A steering servo hangs in its truck by this cover, which also closes the gear chamber. X is measured from the case's middle, Z from the servo's base, in mm.
- Truck: four 4 mm screws on 49.5 × 10, mounting face at Z 27; the opening below is 42 × 21.
- Middle case: joint at Z 27, eight-sided spigot 38.1 × 17.5 × 0.9 high with a gasket round it; each long side of the spigot has a 5 mm gap at X 1.0. Four 2 mm tapping screws come up at (±18.2, ±7.85) to Z 33.6.
- Output shaft, X −10.2: 6 mm, bearing 6 × 12 × 3 with its underside at Z 36.4, O-ring 6 × 1 above. Up to 275 N sideways.
- The horn sweeps above Z 41.6.
- Two 4.4 mm pin bushes at X 1.0 and 10.15, thrust faces at Z 36.2.
- Gears inside: 17.1 across at X −10.2, up to Z 33.2; 15.2 across at X 1.0, up to Z 35.9; 15.4 across at X 10.15, up to Z 27.5.
- Mud and splashes. 100,000 a year.

The shaft's 275 N should reach the truck by the shortest way, so the bearing seat and the mounting ears are in the same moulding. PA6-GF30 is stiff enough with ears 3 mm thick, each backed by a sloping rib at its root.

The bearing presses in from below against a shoulder that touches only its outer ring. Ribs in the seat crush by 0.08 mm on the diameter. Above it lies the O-ring's gland, 7.78 mm across, which squeezes the cord by about 10%. The bearing shuts the gland, so no extra retainer is needed. The boss round the shaft ends at Z 41.3, just under the horn.

Eight pads in the mouth crush on the spigot and centre the cover, because plain clearance there would shift the upper ends of all three gear axes. A rib ties the two bush bosses to the bearing's boss. The screws cut their own thread in 1.6 mm pilots, which they enter by 6.6 mm. The mounting holes are 4.5 mm and open to the ears' ends.

The model, in CadQuery:

```python
"""Top cover."""

import math
import cadquery as cq

LENGTH, WIDTH = 40.8, 20.1  # at the lower seam, where the case is largest
CORNER_R, EDGE_R = 1.3, 0.5
DRAFT, BOSS_DRAFT = 0.5, 1
LOWER_SEAM, UPPER_SEAM, TOP = 10, 27, 40
SLOPE_X, SLOPE_R, SLOPE_FOOT = -13.8, 3, 36.5  # the slope at the lead's end
FALL_X, FALL_R, SHOULDER = -3.5, 70, 36.8  # the flanks curve away to the motor's end
RIDGE_W, RIDGE_END, RIDGE_FOOT, RIDGE_LEAN = 17.8, 16.6, 18.5, 0.15
PANEL_X, PANEL_H, BAY_X, BAY_D, BEAD_W, BEAD_H = 3.8, 0.25, 3.3, 5.4, 0.7, 0.15
GROOVE_W, GROOVE_DEPTH = 1, 0.2  # along the panel's edge and round its bay
DIMPLE_X, DIMPLE_D, DIMPLE_DEPTH, PIP_D = 6.2, 1.8, 0.35, 0.6
BOSS_TOP, BOSS_TOP_D, BOSS_FOOT_D, BOSS_BLEND = 41.3, 12, 17.6, 0.8
EAR_SPAN, EAR_W, EAR_T, EAR_R = 55.5, 18.6, 3, 1.8
MOUNT_X, MOUNT_Y, MOUNT_D, MOUNT_SLOT = 49.5, 10, 4.5, 2.5
RIB_T, RIB_H, RIB_TIP_X, RIB_TIP_H = 1.2, 1.8, 26.5, 0.3
SCREW_X = 18.2
SCREW_Y = 7.85
PILOT_D = 1.6
PILOT_DEPTH = 8
SPIGOT_L = 38.1
SPIGOT_W = 17.5
SPIGOT_CUT = 5.05
SPIGOT_R = 3
SPIGOT_PLAY = 0.1
PAD_W, SIDE_PAD_X = 3.5, (-4.4, 5.6)  # eight crush pads in the top cover take up the upper spigot's play
SEAL_GROOVE_W = 0.75
SEAL_STEP_H = 0.2
WALL = 1.3
ROOF = 1.6
LEAD_IN = 0.3
CRUSH = 0.08
OUTPUT_X = -10.2
LAST_CENTRES, FIRST_CENTRES = 11.2, 9.15
MIDDLE_X = OUTPUT_X + LAST_CENTRES
MOTOR_X = MIDDLE_X + FIRST_CENTRES
BUSH_D = 4.4
BUSH_L = 2.3
BUSH_FLANGE_T = 0.3
BUSH_GRIP = 0.04
BUSH_BOSS_D = 7
END_PLAY, STACK_TOP = 0.2, 36
COVER_BUSH_Z = STACK_TOP + END_PLAY
UPPER_BEARING = (6, 12, 7.7)
BEARING_W = 3
UPPER_BEARING_Z = 36.4
RING_LAND = 0.9
RING_RELIEF_H = 0.15
SEAT_RIBS, FLUTE_W, FLUTE_DEPTH = 12, 1.4, 0.08
GLAND_D = 7.78
GLAND_TOP = 40.7
SHAFT_HOLE = 6.3
CORNERS = [(sx * SCREW_X, sy * SCREW_Y) for sx in (-1, 1) for sy in (-1, 1)]


def level(z):
    return cq.Workplane("XY", origin=(0, 0, z))


def lean(height, draft=DRAFT):
    """How far a drafted wall moves over that height."""
    return abs(height) * math.tan(math.radians(draft))


def rounded_rectangle(length, width, radius):
    return cq.Sketch().rect(length, width).vertices().fillet(radius).reset()


def case_outline(z):
    """The outside of the case at height z."""
    less = lean(z - LOWER_SEAM)
    return rounded_rectangle(LENGTH - 2 * less, WIDTH - 2 * less, CORNER_R - less)


def spigot_outline(grow=0):
    """The eight-sided line that spigots, seals and rooms follow inside the four screws."""
    return (
        cq.Sketch()
        .rect(SPIGOT_L + 2 * grow, SPIGOT_W + 2 * grow)
        .vertices()
        .chamfer(SPIGOT_CUT + (2 - math.sqrt(2)) * grow)
        .reset()
        .vertices()
        .fillet(SPIGOT_R + grow)
        .reset()
    )


def corner_places(grow):
    """The middles of that line's four slanted sides, each with its X along the side."""
    inward = SPIGOT_CUT / 2 - grow / math.sqrt(2)
    return [
        cq.Location((sx * (SPIGOT_L / 2 - inward), sy * (SPIGOT_W / 2 - inward), 0), (0, 0, 1), -45 * sx * sy)
        for sx in (-1, 1)
        for sy in (-1, 1)
    ]


def side_view(*points):
    """A profile (X, Z) in the servo's middle plane."""
    return cq.Workplane("XZ").polyline(points).close()


def seat(d, depth, lead=LEAD_IN):
    """The room of a round seat with its lead-in, from Z = 0 upward."""
    half = side_view((0, 0), (d / 2 + lead / 2, 0), (d / 2, lead), (d / 2, depth), (0, depth))
    return half.revolve(360, (0, 0, 0), (0, 1, 0))


def bearing_seat(bearing):
    """The room of a bearing, from Z = 0 upward: flutes leave crush ribs round it, and the shoulder touches its outer ring only."""
    outside = bearing[1]
    flutes = (
        cq.Workplane("XY")
        .polarArray(outside / 2 + FLUTE_DEPTH - RING_LAND / 2, 0, 360, SEAT_RIBS)
        .rect(RING_LAND, FLUTE_W)
        .extrude(BEARING_W)
    )
    relief = cq.Workplane("XY").circle(outside / 2 - RING_LAND).extrude(BEARING_W + RING_RELIEF_H)
    return seat(outside - CRUSH, BEARING_W, 2 * LEAD_IN).union(flutes).union(relief)


def panel_outline(grow=0):
    """The panel on the raised deck, with its round bay."""
    return (
        cq.Sketch()
        .push([((PANEL_X + RIDGE_END) / 2 - 0.05, 0)])
        .rect(RIDGE_END - PANEL_X - 0.1 + 2 * grow, RIDGE_W - 0.2 + 2 * grow)
        .reset()
        .vertices()
        .fillet(EDGE_R)
        .reset()
        .push([(BAY_X, 0)])
        .circle(BAY_D / 2 + grow)
        .reset()
        .clean()
    )


def cover_ridge():
    """The raised deck between the top cover's falling flanks, with its panel."""
    start = OUTPUT_X
    ridge = (
        level(SHOULDER - 0.2)
        .moveTo((start + RIDGE_FOOT) / 2, 0)
        .rect(RIDGE_FOOT - start, RIDGE_W + 2 * RIDGE_LEAN)
        .workplane(offset=TOP - SHOULDER + 0.2, origin=(0, 0, 0))
        .moveTo((start + RIDGE_END) / 2, 0)
        .rect(RIDGE_END - start, RIDGE_W)
        .loft(ruled=True)
        .edges()
        .filter(lambda e: RIDGE_END + 0.1 < e.Center().x < RIDGE_FOOT - 0.1)
        .fillet(EDGE_R)
    )
    panel = level(TOP).placeSketch(panel_outline()).extrude(PANEL_H, taper=20)
    bead = (
        level(TOP + PANEL_H)
        .moveTo(RIDGE_END - 0.3 - BEAD_W / 2, 0)
        .slot2D(RIDGE_W - 0.8, BEAD_W, 90)
        .extrude(BEAD_H, taper=20)
    )
    return ridge.union(panel).union(bead)


def panel_groove():
    """The shallow groove that borders the panel toward the shaft."""
    foot = level(TOP - GROOVE_DEPTH)
    groove = foot.placeSketch(panel_outline(GROOVE_W)).extrude(GROOVE_DEPTH)
    inside = foot.placeSketch(panel_outline(-0.01)).extrude(GROOVE_DEPTH)
    shaft_side = cq.Workplane("XY").box(LENGTH, 2 * WIDTH, 2).translate((PANEL_X - LENGTH / 2, 0, TOP))
    return groove.cut(inside).intersect(shaft_side)


def cover_boss():
    """The cone round the output shaft."""
    cone = cq.Solid.makeCone(
        BOSS_FOOT_D / 2, BOSS_TOP_D / 2, BOSS_TOP - SLOPE_FOOT, cq.Vector(OUTPUT_X, 0, SLOPE_FOOT)
    )
    return cq.Workplane(obj=cone).faces(">Z").edges().fillet(2 * EDGE_R)


def cover_ears():
    """Both mounting ears, each with two open holes and a rib."""
    foot = level(UPPER_SEAM)
    ears = (
        foot.placeSketch(rounded_rectangle(EAR_SPAN, EAR_W, EAR_R))
        .extrude(EAR_T, taper=BOSS_DRAFT)
        .cut(foot.rarray(MOUNT_X, MOUNT_Y, 2, 2).circle(MOUNT_D / 2).extrude(EAR_T))
        .faces(">Z")
        .edges()
        .fillet(LEAD_IN)
        .cut(foot.rarray(EAR_SPAN, MOUNT_Y, 2, 2).rect(EAR_SPAN - MOUNT_X, MOUNT_SLOT).extrude(EAR_T))
    )
    face, root = UPPER_SEAM + EAR_T, SPIGOT_L / 2 + 1
    for side in (-1, 1):
        rib = side_view(
            (side * root, face),
            (side * RIB_TIP_X, face),
            (side * (RIB_TIP_X - 0.2), face + RIB_TIP_H),
            (side * root, face + RIB_H),
        )
        ears = ears.union(rib.extrude(RIB_T / 2, both=True))
    return ears


def cover_room():
    """The gear chamber inside the top cover, round its crush pads and bosses."""
    end, pad_middle = LENGTH / 2, (WALL - CRUSH) / 2
    height = TOP - UPPER_SEAM
    room = level(UPPER_SEAM).placeSketch(spigot_outline(SPIGOT_PLAY)).extrude(height, taper=DRAFT)
    pad = (
        level(UPPER_SEAM)
        .rect(PAD_W, WALL)
        .workplane(offset=height)
        .rect(PAD_W + 2 * lean(height), WALL + 2 * lean(height))
        .loft(ruled=True)
        .val()
    )
    side_places = [
        cq.Location((x, side * (SPIGOT_W / 2 + pad_middle), 0)) for x in SIDE_PAD_X for side in (-1, 1)
    ]
    for place in corner_places(pad_middle) + side_places:
        room = room.cut(cq.Workplane(obj=pad.moved(place)))
    under = [(-end, SLOPE_FOOT), (SLOPE_X, TOP), (FALL_X, TOP), (end, SHOULDER)]
    below_roof = side_view((-end, UPPER_SEAM), *[(x, z - ROOF) for x, z in under], (end, UPPER_SEAM))
    room = room.intersect(below_roof.extrude(WIDTH, both=True))
    under_ridge = (
        cq.Workplane("XY", origin=((OUTPUT_X + RIDGE_END - WALL) / 2, 0, SHOULDER - 2 * ROOF))
        .placeSketch(rounded_rectangle(RIDGE_END - WALL - OUTPUT_X, RIDGE_W - 2 * WALL + 0.4, SPIGOT_R))
        .extrude(TOP + ROOF - SHOULDER, taper=BOSS_DRAFT)
    )
    room = room.union(under_ridge)
    # bosses for the bearing and the pin bushes, tied by a rib
    bearing_boss = (
        level(UPPER_BEARING_Z)
        .moveTo(OUTPUT_X, 0)
        .circle(UPPER_BEARING[1] / 2 + WALL)
        .extrude(TOP - UPPER_BEARING_Z)
    )
    bush_foot = level(COVER_BUSH_Z + BUSH_FLANGE_T)
    bush_bosses = bush_foot.pushPoints([(MIDDLE_X, 0), (MOTOR_X, 0)]).circle(BUSH_BOSS_D / 2).extrude(BUSH_L)
    tie = bush_foot.moveTo((OUTPUT_X + MOTOR_X) / 2, 0).rect(MOTOR_X - OUTPUT_X, WALL).extrude(BUSH_L)
    return room.cut(bearing_boss).cut(bush_bosses).cut(tie)


end = LENGTH / 2
roof = (
    side_view(
        (-end, UPPER_SEAM), (-end, SLOPE_FOOT), (SLOPE_X, TOP), (FALL_X, TOP), (end, SHOULDER), (end, UPPER_SEAM)
    )
    .extrude(WIDTH, both=True)
    .edges(cq.selectors.NearestToPointSelector((SLOPE_X, 0, TOP)))
    .fillet(SLOPE_R)
    .edges(cq.selectors.NearestToPointSelector((FALL_X, 0, TOP)))
    .fillet(FALL_R)
)
cover = (
    level(UPPER_SEAM)
    .placeSketch(case_outline(UPPER_SEAM))
    .extrude(TOP - UPPER_SEAM + 1, taper=DRAFT)
    .intersect(roof)
)
cover = (
    cover.edges()
    .filter(
        lambda e: e.BoundingBox().zmin > SLOPE_FOOT - 1 and (abs(e.Center().y) > 1 or abs(e.Center().x) > end - 1)
    )
    .fillet(EDGE_R)
)
cover = cover.union(cover_ridge()).union(cover_boss())
cone = max(cover.faces("%CONE").vals(), key=lambda f: f.Area())
foot_edges = [e for e in cone.Edges() if SLOPE_FOOT <= e.Center().z <= TOP + 0.01]
cover = cover.newObject(foot_edges).fillet(BOSS_BLEND)
cover = cover.union(cover_ears()).cut(panel_groove())

dimple_foot = cq.Vector(DIMPLE_X, 0, TOP + PANEL_H - DIMPLE_DEPTH)
dimple = cq.Solid.makeCone(DIMPLE_D / 3, DIMPLE_D / 2, DIMPLE_DEPTH, dimple_foot)
pip = cq.Solid.makeCone(PIP_D / 2, PIP_D / 3, DIMPLE_DEPTH / 2, dimple_foot)
cover = cover.cut(cq.Workplane(obj=dimple)).union(cq.Workplane(obj=pip))

cover = cover.cut(cover_room())
cover = cover.cut(level(UPPER_SEAM).placeSketch(spigot_outline(SEAL_GROOVE_W)).extrude(SEAL_STEP_H))

# bearing seat, gland of the shaft seal, shaft hole
gland_foot = UPPER_BEARING_Z + BEARING_W + RING_RELIEF_H
cover = (
    cover.cut(bearing_seat(UPPER_BEARING).translate((OUTPUT_X, 0, UPPER_BEARING_Z)))
    .cut(level(UPPER_BEARING_Z).moveTo(OUTPUT_X, 0).circle(SHAFT_HOLE / 2).extrude(BOSS_TOP - UPPER_BEARING_Z))
    .cut(seat(GLAND_D, GLAND_TOP - gland_foot).translate((OUTPUT_X, 0, gland_foot)))
)
for x in (MIDDLE_X, MOTOR_X):
    cover = cover.cut(seat(BUSH_D - BUSH_GRIP, BUSH_L).translate((x, 0, COVER_BUSH_Z + BUSH_FLANGE_T)))
for x, y in CORNERS:
    cover = cover.cut(seat(PILOT_D, PILOT_DEPTH).translate((x, y, UPPER_SEAM)))

result = cover
```
